After winding, each slot of a servo motor's stator stands open toward the rotor, and two coils of different phases face each other across a narrow lane. One part must close the slot and separate the coils, at up to 600 V AC.

The stack is 79.8 mm long and has 12 slots, between teeth 5.5 mm wide. The slot mouth is 2.4 mm wide. Film 0.25 mm thick lines the slot, and its lips lie over the tooth tips up to 21.75 mm from the axis. The coils begin at 22.85 mm, and the lane between them is 2 mm wide. Both distances are measured along the middle of a tooth, and lips and coils lie square to it. The film at the back of the slot lies 32.6 mm from the axis, along the middle of the slot.

The part slides in endwise past finished coils without scraping enamel. Resin fixes it afterwards. It sits in the motor's alternating field, at up to 130 °C. Needed: 240,000 a year.

A flat strip would close the mouth but leave the two phases facing each other, so the section is a T. The alternating field rules out metal. PPS-GF40 stands the heat and is stiff enough to push in from one end.

The foot is 1 mm thick and lies between the film's lips and the coils, with 0.1 mm of play to the coils. It covers both lips, so current would have to creep round under the foot to reach the iron.

The web is 1.8 mm thick at its root, 0.1 mm clear of each coil, and tapers slightly for the mould. It reaches to 32.5 mm from the axis, almost to the film at the back, and so parts the coils over their full depth.

The piece is 91.8 mm long and stands out 6 mm at both ends, where the coils turn over the teeth. The web's ends slope over 2 mm, to open the lane gently as it enters.

The part in CadQuery (millimetres):

```python
"""Slot wedge. Slides into the needle's lane after winding: its foot shuts the mouth and laps the liner's lips, which makes the way from wire to iron 3 mm long; its web parts the two phases."""

import math
import cadquery as cq

SHEET_T, SHEETS = 0.35, 228  # thin, for 500 Hz at full speed
SLOTS = 12
TOOTH_W, TIP_U, YOKE_U = 5.5, 21.5, 32  # _U: from the axis, along the middle of a tooth
SLOT_R = 0.8
LINER_T = 0.25
GUARD_DRAFT = 0.75
LANE = 2
WEDGE_T, WEDGE_OUT, WEDGE_PLAY, WEDGE_LEAD = 1, 6, 0.1, 2
STACK_L = SHEETS * SHEET_T
COIL_U = TIP_U + LINER_T + WEDGE_T + WEDGE_PLAY


def slope(degrees):
    return math.tan(math.radians(degrees))


HALF_PITCH = 180 / SLOTS


def in_slot(u, t):
    """A place along (u) and across (t) the tooth on a slot's -Y side, in the slot's own axes."""
    a = math.radians(HALF_PITCH)
    return u * math.cos(a) + t * math.sin(a), t * math.cos(a) - u * math.sin(a)


WEDGE_EDGE = in_slot(COIL_U - WEDGE_PLAY, TOOTH_W / 2 + LINER_T + WEDGE_PLAY)
WEDGE_L = STACK_L + 2 * WEDGE_OUT

under, over, web = TIP_U + LINER_T, COIL_U - WEDGE_PLAY, LANE / 2 - WEDGE_PLAY
root, top = (over - web * math.sin(math.radians(HALF_PITCH))) / math.cos(math.radians(HALF_PITCH)), YOKE_U + 0.5
heel = in_slot(under, TOOTH_W / 2 + LINER_T + WEDGE_PLAY)
half = [heel, WEDGE_EDGE, (root, -web), (top, (top - root) * slope(GUARD_DRAFT) - web)]

section = (
    cq.Workplane("XY", origin=(0, 0, -WEDGE_L / 2))
    .polyline([(under / math.cos(math.radians(HALF_PITCH)), 0), *half, *[(x, -y) for x, y in half[::-1]]])
    .close()
    .extrude(WEDGE_L)
    .edges("<X")
    .fillet(SLOT_R - LINER_T)
)

# the web's ends slope, and lead it in
side = (
    cq.Workplane("XZ", origin=(0, TOOTH_W, 0))
    .polyline([
        (0, WEDGE_L / 2),
        (0, -WEDGE_L / 2),
        (root, -WEDGE_L / 2),
        (top, WEDGE_LEAD - WEDGE_L / 2),
        (top, WEDGE_L / 2 - WEDGE_LEAD),
        (root, WEDGE_L / 2),
    ])
    .close()
    .extrude(2 * TOOTH_W)
)

result = section.intersect(side)
```
